Housing for the mine sensors at the end of a robot's arm, open below. It is swept just over the ground and brushes through grass.

Datum: centre of the flat top, z up.
- Above: a bracket plate 80 × 76, with four M5 threads on a 50 mm square. A 150 mm stiffening disc lies against the inside of the top.
- Cables enter through a 13 mm hole, 14 behind the centre.
- Below: a round floor, 317 across and 4 thick, its underside at z = −75. Screw heads stand 2.2 proud of it. The screws hold it to an ABS ring, 317 across outside, 296 inside and 6 thick, which lies on the floor and is glued to the inside of this part's wall.
- On the floor: a search coil 290 across and 14 high, and inside it a radar box 170 × 120 × 32 with a 6 mm plug on top.
- No metal round the coil.
- Light, and nothing for grass to catch on. One a year.

Metal near the coil is ruled out and only one shell is made, so I vacuum-form it from ABS over a turned plug. The plug is a simple lathe part and costs far less than an injection mould.

The form follows what is inside. A flat top of 176 takes bracket and stiffening disc. A cone then falls 49 mm to the side wall, because the tall radar box sits in the middle and the coil at the edge is low. It also sheds grass. Below it, the nearly upright wall ends 324 across.

That wall has 3° of draft so that the shell leaves the plug, and the edges are rounded to 8. With a 2.7 wall the floor fits inside with 0.4 to 0.6 mm all round, and the ring above it with 0.1 to 0.4 for the glue.

The rim goes down to z = −78, 0.8 below the screw heads, so it meets the ground first. Rim and holes are trimmed and drilled after forming, the holes in a jig.

The part in CadQuery (millimetres):

```python
"""Head shell."""

import math
import cadquery as cq

CLEAR = {2: 2.4, 3: 3.4, 4: 4.5, 5: 5.5, 6: 6.6, 8: 9}
HEAD_SQUARE = 50
HEAD_CABLE = (-14, 13)
HEAD_TOP_D, HEAD_D, HEAD_BEVEL, HEAD_H, HEAD_DRAFT, HEAD_EDGE = 176, 324, 49, 78, 3, 8
HEAD_WALL = 2.7


def head_form(wall, bottom=HEAD_H):
    """The head's shape, shrunk by a wall; its top is z = 0."""
    draft = math.radians(HEAD_DRAFT)
    shoulder = HEAD_D / 2 - (HEAD_H - HEAD_BEVEL) * math.tan(draft)
    bevel = math.atan2(HEAD_BEVEL, shoulder - HEAD_TOP_D / 2)
    top = (HEAD_TOP_D / 2 - wall * math.tan(bevel / 2), -wall)
    shift = wall / (1 + math.sin(bevel + draft))
    knee = (
        shoulder - (math.sin(bevel) + math.cos(draft)) * shift,
        -HEAD_BEVEL - (math.cos(bevel) + math.sin(draft)) * shift,
    )
    rim = (knee[0] + (bottom + knee[1]) * math.tan(draft), -bottom)
    section = (
        cq.Sketch()
        .polygon([(0, -bottom), rim, knee, top, (0, -wall), (0, -bottom)])
        .vertices("not(<X or <Y)")
        .fillet(HEAD_EDGE - wall)
    )
    return cq.Workplane("XZ").placeSketch(section).revolve(360, (0, 0, 0), (0, 1, 0))


def head_holes(depth):
    return (
        cq.Workplane("XY")
        .rarray(HEAD_SQUARE, HEAD_SQUARE, 2, 2)
        .circle(CLEAR[5] / 2)
        .extrude(-depth)
        .pushPoints([(HEAD_CABLE[0], 0)])
        .circle(HEAD_CABLE[1] / 2)
        .extrude(-depth)
    )


shell = head_form(0).cut(head_form(HEAD_WALL)).cut(head_holes(HEAD_WALL))

result = shell
```
